- Central body of a dust mop frame; it joins a wire loop to the handle's joint. 50,000 a year.
- Datum: centre of its lower edge; x along the frame, z up.
- Loop: steel, 5 mm wire. Centrelines at y = ±26 up to x = ±29.5, then cranked out at 55° to y = ±41, leaving at both ends. Height 6.7 at x = 0, falling 1.4° toward each end. Lengthwise scatter 0.75 mm. Its sides can be sprung inward by hand.
- Link: 30 mm wide, rocking about an axis along x at z = 21; its foot swings at 10.2 mm radius. Its ears pass 8.7 mm above the axis.
- Axle: 6 mm, 38.5 mm long under an 8 mm head, entering from the left.
- The fork above the link is 21 mm square and starts 15 mm from the axis. It must lean 65° each way.
- Loads: 100 N down on the axle, 3 Nm of twist, 100 N along the loop.
- Indoors, sometimes damp.

The loop has to go in without fasteners, and the joint needs room to lean. PP, injection moulded, does both in one piece that damp doesn't harm. The mould opens vertically; slides at both ends form the room over the four outer ledges, and a core drawn out to the left forms the axle's hole.

The shell is about 125 × 94 mm with 2.5 mm walls and 1.5 mm ribs. Twelve flat ledges hold the wire. They reach 0.75 mm past its middle, so a downward pull can't cam it off, and 40° ramps below them spring it in. Eight windows let the mould form the inner ledges. Slanted walls behind the cranks stop the loop lengthwise, with 0.75 mm of play for its scatter.

Two lugs stand 30.5 mm apart, which leaves the link 0.25 mm at each side. Their round tops, of 7.5 mm radius, leave 4.5 mm over the axle and pass under the ears. The 5.91 mm hole grips the axle and ends blind in the right lug. The lugs are cored from below to keep the walls even. A trough between them gives the fork room to lean.

CAD program (CadQuery, mm):

```python
"""Plate."""

from math import cos, radians, sin, tan
import cadquery as cq

DRAFT, FINE_DRAFT = 1, 0.5  # fine: ribs and bores
PLAY, SIDE_PLAY = 0.2, 0.25  # on a pivot's diameter, and at each of its faces


def slope(angle):
    return tan(radians(angle))


WIRE_D = 5
BOW_R = 41
WIRE_Z, CAMBER = 6.7, 1.4  # the bows slope down past the plate's skirt, so that the handle's push springs their tips on the floor
WAIST_Y = 26
WAIST_X = 29.5
CRANK = 55
UPSET_SCATTER = 0.75
PLATE_L, PLATE_W, PLATE_H, WALL = 125, 93.5, 14.5, 2.5
CROWN_R, CORNER_R, EDGE_R, FOOT_R = 900, 4, 2.2, 1
WINDOW_W, WINDOW_X, WINDOW_Y0, WINDOW_Y1 = 5.5, 22.75, 11.5, 29
SHORT_WINDOW_X, SHORT_WINDOW_Y0 = 10.75, 17.5
TROUGH_R, TROUGH_Z = 31, 8
MOUTH_H = 9.2
LABEL_X, LABEL_L, LABEL_W, LABEL_DEPTH = 48, 19.5, 42, 0.15
AXIS_Z, LUG_R, LUG_X, LUG_EDGE_R = 21, 7.5, 20.8, 3
LUG_FOOT_X, LUG_FOOT_Y, LUG_FOOT_Z = 24.5, 10, 13
LUG_CORE_X, LUG_CORE_W, LUG_CORE_L, LUG_CORE_Z = 19, 3, 14, 15.8  # lugs cored from below
RIB, RIB_Z, RIB_ROOT_R, CROSS_RIB_X = 1.5, 2, 0.6, 42  # ribs of the underside
SADDLE_X, SADDLE_T, SEAT_PLAY = 46.5, 1.8, 0.25  # ribs that bear on the wire
LEDGE_PAST, LEDGE_LAND, LEDGE_RAMP, LEDGE_PLAY = 0.75, 0.6, 40, 0.1  # they reach past the wire's middle
SPRING_IN, SNAP = WIRE_D / 2 + LEDGE_PAST, 0.4  # the saddles stop the wire this much short of clearing the ledges
LEDGE_X0, LEDGE_X1 = SADDLE_X + SADDLE_T / 2, PLATE_L / 2 - 2
WAIST_LEDGE_Z = WIRE_Z - WIRE_D / 2 - (WINDOW_X + WINDOW_W / 2) * slope(CAMBER) - 2 * LEDGE_PLAY  # the sprung loop sags here
AXLE_D = 6
AXLE_L = 38.5
AXLE_HEAD_D = 8
AXLE_EDGE = 0.4
AXLE_X = -19.3
AXLE_SEAT = AXLE_D - 0.09
AXLE_ROOM = 0.4
LINK_W = 30
TROUGH_W = LINK_W + 2 * SIDE_PLAY


def rounded(length, width, radius):
    return cq.Sketch().rect(length, width).vertices().fillet(radius)


def under_crown(depth):
    """All that lies deeper than this under the plate's crowned top."""
    return (
        cq.Workplane("XZ", origin=(0, PLATE_W, PLATE_H - CROWN_R))
        .circle(CROWN_R - depth)
        .extrude(2 * PLATE_W)
    )


def trough(wall=0):
    """The room in which the link swings; with a wall, its outside."""
    bottom = (TROUGH_W + 3 * wall) / 2 - AXIS_Z * slope(FINE_DRAFT)
    top = bottom + TROUGH_R * slope(FINE_DRAFT)
    drum = (
        cq.Workplane("YZ", origin=(-PLATE_L / 2, 0, TROUGH_Z + TROUGH_R))
        .circle(TROUGH_R + wall)
        .extrude(PLATE_L)
    )
    return (
        cq.Workplane("XZ", origin=(0, TROUGH_R, 0))
        .polyline([(-bottom, 0), (bottom, 0), (top, TROUGH_R), (-top, TROUGH_R)])
        .close()
        .extrude(2 * TROUGH_R)
        .intersect(drum)
    )


def windows(height):
    """The windows' shafts, which widen upward or downward from the ledges."""
    border = abs(height) * slope(FINE_DRAFT)
    outlines = cq.Sketch()
    for x, y0 in ((WINDOW_X, WINDOW_Y0), (SHORT_WINDOW_X, SHORT_WINDOW_Y0)):
        outlines = (
            outlines.rarray(2 * x, y0 + WINDOW_Y1, 2, 2)
            .rect(WINDOW_W + 2 * border, WINDOW_Y1 - y0 + 2 * border)
            .reset()
        )
    return (
        cq.Workplane("XY", origin=(0, 0, WAIST_LEDGE_Z + height))
        .placeSketch(outlines)
        .extrude(-height, taper=FINE_DRAFT)
    )


def crank_stop(y):
    """Where, at this y, a wall stops the welded loop's crank from sliding along the frame."""
    return WAIST_X + (y - WAIST_Y) / slope(CRANK) - WIRE_D / 2 / sin(radians(CRANK)) - UPSET_SCATTER


def plate_room():
    """The pockets between the ribs of the underside, and the mouths by which the wires leave."""
    inner_l, inner_w, rib_y = PLATE_L - 2 * WALL, PLATE_W - 2 * WALL, WINDOW_Y1 + RIB
    channel_y, channel_w = (rib_y + inner_w / 2) / 2, inner_w / 2 - rib_y
    stop_t, edge = SADDLE_T / sin(radians(CRANK)), PLATE_W / 2

    outlines = cq.Sketch().rect(inner_l, inner_w)
    for x, y0 in ((WINDOW_X, WINDOW_Y0), (SHORT_WINDOW_X, SHORT_WINDOW_Y0)):
        outlines = (
            outlines.rarray(2 * x, y0 + WINDOW_Y1, 2, 2)
            .rect(WINDOW_W + 2 * RIB, WINDOW_Y1 - y0 + 2 * RIB, mode="s")
            .reset()
        )
    crank_rib = [(0, WINDOW_Y1), (crank_stop(WINDOW_Y1), WINDOW_Y1), (crank_stop(edge), edge), (crank_stop(edge) - stop_t, edge),
                 (crank_stop(rib_y) - stop_t, rib_y), (0, rib_y), (0, WINDOW_Y1)]
    for side_x, side_y in ((1, 1), (-1, 1), (-1, -1), (1, -1)):
        outlines = outlines.polygon([(side_x * x, side_y * y) for x, y in crank_rib], mode="s")
    outlines = (
        outlines.rarray(1, 2 * WINDOW_Y0 - RIB, 1, 2)
        .rect(PLATE_L, RIB, mode="s")
        .reset()
        .rarray(2 * CROSS_RIB_X + PLATE_L, WINDOW_Y1 + rib_y, 2, 2)
        .rect(PLATE_L, RIB, mode="s")
        .reset()
        .rarray(2 * CROSS_RIB_X, 1, 2, 1)
        .rect(RIB, 2 * rib_y, mode="s")
        .reset()
    )
    for x, thickness in ((SHORT_WINDOW_X, RIB), (WINDOW_X, RIB), (SADDLE_X, SADDLE_T)):
        outlines = (
            outlines.rarray(2 * x, 2 * channel_y, 2, 2)
            .rect(thickness, channel_w + RIB, mode="s")
            .reset()
        )

    pockets = (
        cq.Workplane("XY")
        .placeSketch(outlines.clean())
        .extrude(PLATE_H, taper=FINE_DRAFT)
        .intersect(under_crown(WALL))
        .faces("%CYLINDER")
        .edges()
        .fillet(RIB_ROOT_R)
        .cut(trough(WALL))
        .solids()
    )
    middle = pockets.filter(lambda pocket: abs(pocket.Center().y) < 1).vals()
    side = pockets.filter(lambda pocket: pocket.Center().y > 1).vals()
    other_side = [pocket.mirror("XZ") for pocket in side]
    mouths = (
        cq.Workplane("XY")
        .placeSketch(cq.Sketch().rarray(inner_l + 2, 2 * channel_y, 2, 2).rect(2 * WALL, channel_w).reset())
        .extrude(MOUTH_H, taper=FINE_DRAFT)
    )
    below_ribs = (
        cq.Workplane("XY")
        .placeSketch(cq.Sketch().rect(PLATE_L + 2, inner_w))
        .extrude(RIB_Z, taper=FINE_DRAFT)
    )
    return [*middle, *side, *other_side, mouths, below_ribs]


def lug_cores():
    core = rounded(LUG_CORE_W, LUG_CORE_L, 1)
    return (
        cq.Workplane("XY")
        .placeSketch(
            core.moved(cq.Location((LUG_CORE_X, 0, 0))),
            core.moved(cq.Location((-LUG_CORE_X, 0, 0))),
        )
        .extrude(LUG_CORE_Z, taper=FINE_DRAFT)
    )


def lug():
    """A round-topped hump that flares out at its foot."""
    inner, top = TROUGH_W / 2 - 1, AXIS_Z + 2 * LUG_R

    def on_arch(angle):
        return LUG_R * cos(radians(angle)), AXIS_Z + LUG_R * sin(radians(angle))

    hump = (
        cq.Workplane("YZ")
        .moveTo(0, AXIS_Z + LUG_R)
        .threePointArc(on_arch(50), on_arch(15))
        .tangentArcPoint((LUG_FOOT_Y, LUG_FOOT_Z), relative=False)
        .lineTo(0, LUG_FOOT_Z)
        .close()
        .extrude(2 * LUG_X)
        .mirror("XZ", union=True)
    )
    flare = (
        cq.Workplane("XZ")
        .moveTo(LUG_X - 0.3, top)
        .lineTo(LUG_X, AXIS_Z + 1)
        .tangentArcPoint((LUG_FOOT_X, LUG_FOOT_Z), relative=False)
        .lineTo(inner, LUG_FOOT_Z)
        .lineTo(inner, top)
        .close()
        .extrude(2 * LUG_FOOT_Y, both=True)
    )
    outer = cq.selectors.BoxSelector(
        (LUG_X - 1, -LUG_FOOT_Y, LUG_FOOT_Z + 1), (LUG_FOOT_X, LUG_FOOT_Y, top)
    )
    return hump.intersect(flare).edges("not |Y").edges(outer).fillet(LUG_EDGE_R)


def wire_seats():
    """Notches in the windows' walls and in the saddles, wide enough for the wire to spring in."""
    r = WIRE_D / 2
    waist_y, saddle_y = WAIST_Y - r - SPRING_IN - SEAT_PLAY, BOW_R - r - SPRING_IN + SNAP
    wall_y = PLATE_W / 2 - WALL
    waist = (
        cq.Workplane("XY")
        .placeSketch(cq.Sketch().rarray(1, waist_y + WINDOW_Y1, 1, 2).rect(2 * WAIST_X, WINDOW_Y1 - waist_y).reset())
        .extrude(WIRE_Z + r + SEAT_PLAY, taper=FINE_DRAFT)
    )
    saddles = (
        cq.Workplane("XY")
        .placeSketch(cq.Sketch().rarray(2 * SADDLE_X, saddle_y + wall_y, 2, 2).rect(2 * SADDLE_T, wall_y - saddle_y).reset())
        .extrude(WIRE_Z + r - (SADDLE_X - SADDLE_T / 2) * slope(CAMBER), taper=FINE_DRAFT)
    )
    return waist.union(saddles)


def wire_tunnels():
    """The room over the ledges at the mouths; its floor falls with the wire."""
    floor, side = WIRE_Z - WIRE_D / 2 - LEDGE_X0 * slope(CAMBER) - LEDGE_PLAY, BOW_R + WIRE_D / 2 + SEAT_PLAY

    def section(x):
        grow = (x - LEDGE_X0) * slope(CAMBER)
        r = WIRE_D / 2 + grow
        y0, y1 = side - WIRE_D - grow, side + grow
        z0, z1 = floor - grow, MOUTH_H - 0.4 + grow
        return (
            cq.Workplane("YZ", origin=(x, 0, 0))
            .moveTo(y0, z0)
            .lineTo(y1 - r, z0)
            .tangentArcPoint((y1, z0 + r), relative=False)
            .lineTo(y1, z1)
            .lineTo(y0, z1)
            .close()
            .val()
        )

    tunnel = cq.Solid.makeLoft([section(LEDGE_X0), section(PLATE_L)], True)
    return cq.Workplane(obj=tunnel).mirror("XZ", union=True).mirror("YZ", union=True)


def ledges():
    """Flat on top, with a ramp below that springs the wire in. Those at the mouths stand on the floor when they are trodden on."""
    tip, back, top = BOW_R - LEDGE_PAST, PLATE_W / 2 - WALL + 0.3, PLATE_H - WALL - 1
    ramp = WIRE_Z - WIRE_D / 2 - LEDGE_X1 * slope(CAMBER) - LEDGE_PLAY - LEDGE_LAND
    catches = (
        cq.Workplane("YZ", origin=(LEDGE_X0, 0, 0))
        .polyline([(back, 0), (back, top), (tip, top), (tip, ramp), (tip + ramp / slope(LEDGE_RAMP), 0)])
        .close()
        .extrude(LEDGE_X1 - LEDGE_X0)
    )
    tip, back, ramp = WAIST_Y - LEDGE_PAST, WINDOW_Y1 + RIB, WAIST_LEDGE_Z - LEDGE_LAND
    for x in (WINDOW_X, SHORT_WINDOW_X):
        catches = catches.union(
            cq.Workplane("YZ", origin=(x, 0, 0))
            .polyline([(back, LEDGE_LAND), (back, WAIST_LEDGE_Z), (tip, WAIST_LEDGE_Z), (tip, ramp),
                       (tip + (ramp - LEDGE_LAND) / slope(LEDGE_RAMP), LEDGE_LAND)])
            .close()
            .extrude(WINDOW_W / 2 - SEAT_PLAY, both=True)
        )
    return catches.mirror("XZ", union=True).mirror("YZ", union=True)


def axle_seat():
    """The recess for the axle's head, and its hole, which ends blind in the right lug."""
    r, head, end = AXLE_SEAT / 2, (AXLE_HEAD_D + PLAY) / 2, AXLE_X + AXLE_L + AXLE_ROOM
    return (
        cq.Workplane("XY", origin=(0, 0, AXIS_Z))
        .polyline([(-LUG_FOOT_X, 0), (end, 0), (end, r), (AXLE_X + AXLE_EDGE, r), (AXLE_X, r + AXLE_EDGE), (AXLE_X, head),
                   (-LUG_FOOT_X, head + 0.1)])
        .close()
        .revolve(360, (0, 0, 0), (1, 0, 0))
    )


label = (
    cq.Workplane("XY")
    .placeSketch(rounded(LABEL_L, LABEL_W, CORNER_R).moved(cq.Location((LABEL_X, 0, 0))))
    .extrude(PLATE_H)
    .cut(under_crown(LABEL_DEPTH))
)

flare = (PLATE_H + 1) * slope(DRAFT)
plate = (
    cq.Workplane("XY")
    .placeSketch(
        rounded(PLATE_L, PLATE_W, CORNER_R),
        rounded(PLATE_L + 2 * flare, PLATE_W + 2 * flare, CORNER_R + flare).moved(cq.Location((0, 0, PLATE_H + 1))),
    )
    .loft()
    .intersect(under_crown(0))
)
plate = plate.faces(">Z").edges().fillet(EDGE_R)
plate = plate.faces("<Z").edges().fillet(FOOT_R)
right_lug = lug()
plate = plate.union(right_lug).union(right_lug.rotate((0, 0, 0), (0, 0, 1), 180))
for room in (label, trough(), *plate_room(), lug_cores(), windows(PLATE_H), windows(-WAIST_LEDGE_Z), wire_seats(), axle_seat()):
    plate = plate.cut(room)
plate = plate.union(ledges()).cut(wire_tunnels())

result = plate
```
